This shaft joins a toy robot's ear to a drum inside its head, turns with both, and gives the click.

Distances are along the axis from the head's middle.

- Drum: end wall from 48.9 to 50.0 with a square hole, 21.25 across, corners 5.5. Its halves close round the hub from the sides, and it must not slip off.
- Head: half-round seats Ø20.4 at 57.6 and at about 65 to 67, closed round the hub.
- Click spring: its nose, 3.6 wide, points at the axis at 54.0. Free, its tip is 13.0 from the axis; it may lift 2. Its blade lies 15.6 from the axis. One click every 15°.
- Ear: square socket, turned 45° to the drum's hole, 9.65 across at 74 and 9.15 at 97.9. A pin that keeps the ear on ends at 94, with a hole for a 2.5 mm tapping screw driven from the drum's side.
- A child pulls the ear outward with 90 N.
- 120,000 a year, no lubrication.

The spring's nose rubs here at every click, so I take nylon (PA6), which wears quietly without grease. It is moulded along its axis, and the journal has no parting line to scrape in its seats.

From the inside out come a square plug, the click wheel, a journal of Ø20 and a square nose. The wheel has 24 teeth between radii 13.3 and 15, which lifts the nose by up to 2 mm. It fills 50.2 to 57.2, so it is also the flange that meets the head's seat when the ear is pulled.

Four lugs on the plug lie 0.3 mm behind the drum's end wall. They would be undercuts, but windows in the wheel let the mould reach them without side actions.

A bore, Ø6 at its narrow end, runs up to a 2 mm web in the nose. It cores the piece and lets a screwdriver in. The screw's head spreads 90 N over about 12 mm² of that web, 8 MPa. The nose tapers with the ear's socket and keeps 0.25 mm of play.

CAD program (CadQuery, mm):

```python
"""Ear hub. Along z from the click wheel's inner face: square plug for the drum, click wheel, journal, square nose for the ear."""

from math import cos, radians, sin, tan
import cadquery as cq

DRAFT = 0.6
CLEAR_D = 2.8
WELL_D = 6
DRUM_HALF = 50
HUB_D = 20
HUB_WALL = 1.5
HUB_END = 74
PLUG_W = 21
PLUG_R = 5.5
PLUG_L = 4
NOSE_W = 9.4
NOSE_L = 20
NOSE_WEB = 2
CATCH_W, CATCH_H, CATCH_Z = 3, 1.3, 1.6  # lugs on the plug, behind the drum's end wall
CLICKS, CLICK_TIP_R, CLICK_ROOT_R, CLICK_W = 24, 15, 13.3, 7
WHEEL_X = DRUM_HALF + 0.2


def pad(width, height, z, r=0):
    outline = cq.Sketch().rect(width, height)
    if r:
        outline = outline.vertices().fillet(r).reset()
    return outline.moved(cq.Location((0, 0, z)))


def drafted(width, height, tip, root, r=0, angle=DRAFT):
    """A prism that has this outline at z = tip and widens toward z = root."""
    by = abs(root - tip) * tan(radians(angle))
    ends = pad(width, height, tip, r), pad(width + 2 * by, height + 2 * by, root, r + by if r else 0)
    return cq.Workplane().placeSketch(*ends).loft(ruled=True)


def post(d, tip, root, angle=DRAFT):
    """A round boss or core pin of diameter d at z = tip, which widens toward z = root."""
    length = abs(root - tip)
    return cq.Solid.makeCone(
        d / 2, d / 2 + length * tan(radians(angle)), length, cq.Vector(0, 0, tip), cq.Vector(0, 0, root - tip)
    )


def catch_windows():
    """The openings in the click wheel's web that the plug's lugs are moulded through."""
    width = CATCH_H + 0.1
    window = drafted(width, CATCH_W + 0.2, 0, HUB_WALL + 0.1, angle=2).translate(((PLUG_W + width) / 2 + 0.05, 0, 0))
    return [window.rotate((0, 0, 0), (0, 0, 1), 90 * k) for k in range(4)]


end, nose = HUB_END - WHEEL_X, NOSE_W - 2 * NOSE_L * tan(radians(DRAFT))

teeth = []
for k in range(2 * CLICKS):
    radius, angle = CLICK_TIP_R if k % 2 else CLICK_ROOT_R, radians(180 * k / CLICKS)
    teeth.append((radius * cos(angle), radius * sin(angle)))

part = (
    cq.Workplane("XY")
    .polyline(teeth)
    .close()
    .extrude(CLICK_W)
    .union(drafted(PLUG_W - 0.1, PLUG_W - 0.1, -PLUG_L, 0, r=PLUG_R))
    .union(post(HUB_D - 0.3, end, CLICK_W))
    .union(drafted(nose, nose, end + NOSE_L, end, r=1).rotate((0, 0, 0), (0, 0, 1), 45))
    .faces("<Z or >Z")
    .edges()
    .chamfer(0.5)
)

lugs = cq.Workplane("XY", origin=(0, 0, -CATCH_Z)).rect(PLUG_W + 2 * CATCH_H, CATCH_W).extrude(-HUB_WALL)
part = part.union(lugs).union(lugs.rotate((0, 0, 0), (0, 0, 1), 90))
part = part.cut(post(HUB_D - 0.3 - 2 * HUB_WALL, end - HUB_WALL, -PLUG_L))

# groove that cores the wheel
inner, outer = HUB_D / 2 + 0.1, CLICK_ROOT_R - 1
slope = (CLICK_W - HUB_WALL) * tan(radians(1.5))
groove = (
    cq.Workplane("XZ")
    .polyline([(inner, CLICK_W), (outer, CLICK_W), (outer - slope, HUB_WALL), (inner + slope, HUB_WALL)])
    .close()
    .revolve(360, (0, 0), (0, 1))
)
part = part.cut(groove)

for window in catch_windows():
    part = part.cut(window)

part = part.cut(post(WELL_D, end + NOSE_L - NOSE_WEB, 0))
part = part.cut(cq.Workplane("XY").circle(CLEAR_D / 2).extrude(end + NOSE_L))

result = part
```
